A 1U rack cable channel needs a front cover that hides the cords and can be opened from either long edge. Four moulded clips hold it. Sizes are from its centre, seen from the front.

- Width 482.6 mm, to match the rack panel behind.
- Clips: 22 mm wide, at -133.35 and +88.9 mm on the upper edge, and at +133.35 and -88.9 mm on the lower. Their outer faces lie 19.5 mm from centre and should be flush with the cover's edge.
- Each clip has a 2 mm thick bridge over the edge, and a pad in front that reaches 20 mm inwards from the edge.
- On the pad's back is a barb, 7 mm wide, lying 15.7 to 18.7 mm in from the edge. It needs something to catch on, hidden by the pad.
- The clip's slot will suit the thickness chosen.
- 20 N pressed midway between two clips must not push the cover 5 mm back, onto the finger tips.
- Light, flat and safe to handle; indoors; 30,000 a year.

Between two clips on one edge the span is 222 mm. A flat sheet of 5052-H32 aluminium, 39 mm high and 2 mm thick, bows by 20 × 222³ / (48 × 70,000 × 26) = 2.5 mm. Steel 1 mm thick would bow 6.7 mm and touch the fingers, and it would weigh nearly half as much again.

The volume pays for a compound die, which pierces and blanks in one stroke and keeps the sheet flat. Dark grey powder follows.

Each clip sits in an edge notch 22.7 mm wide and 2.3 mm deep, so its bridge ends flush and cannot slide sideways. Inwards of each notch a 10 x 4 mm window takes the barb. It starts 15.5 mm from the edge and ends at 19.5 mm, just under the end of the pad.

The notches and windows repeat when the cover is turned over, so it has no wrong way up. The outer corners have a 6 mm radius for the hands.

CAD program (CadQuery, mm):

```python
"""Cover."""

import cadquery as cq

COAT = 0.07  # powder, on each face
PLAY = COAT + 0.1  # a side, between mouldings and bare sheet
WIDTH = 482.6
PITCH = 44.45
COVER_H = 39
COVER_R = 6
COVER_T = 2
CLIP_X = [-3 * PITCH, 2 * PITCH]  # on the upper edge; the lower edge is the same, turned over
CATCH_W, CATCH_H, CATCH_Z, CATCH_R = 10, 4, 2, 1  # a window under each pad
CLIP_W = 22
BRIDGE_T = 2


def turned(points):
    """Points of the upper half, followed by the same turned over."""
    return points + [(-x, -z) for x, z in points]


def notch(x, width, edge, floor):
    """A notch in an upper edge, from right to left."""
    return [(x + width / 2, edge), (x + width / 2, floor), (x - width / 2, floor), (x - width / 2, edge)]


CLIP_SEATS = [p for x in CLIP_X[::-1] for p in notch(x, CLIP_W + 4 * PLAY, COVER_H / 2, COVER_H / 2 - BRIDGE_T - 2 * PLAY)]
COVER_OUTLINE = turned([(WIDTH / 2, COVER_H / 2), *CLIP_SEATS, (-WIDTH / 2, COVER_H / 2)])
CATCHES = turned([(x, CATCH_Z) for x in CLIP_X])

blank = (
    cq.Workplane("XZ")
    .polyline(COVER_OUTLINE)
    .close()
    .extrude(-COVER_T)
    .edges("|Y and (not (<X or >X))")
    .fillet(CATCH_R)
    .edges("|Y and (<X or >X)")
    .fillet(COVER_R)
)
windows = (
    cq.Workplane("XZ")
    .pushPoints(CATCHES)
    .rect(CATCH_W, CATCH_H)
    .extrude(-COVER_T)
    .edges("|Y")
    .fillet(CATCH_R)
)
cover = blank.cut(windows)

result = cover
```
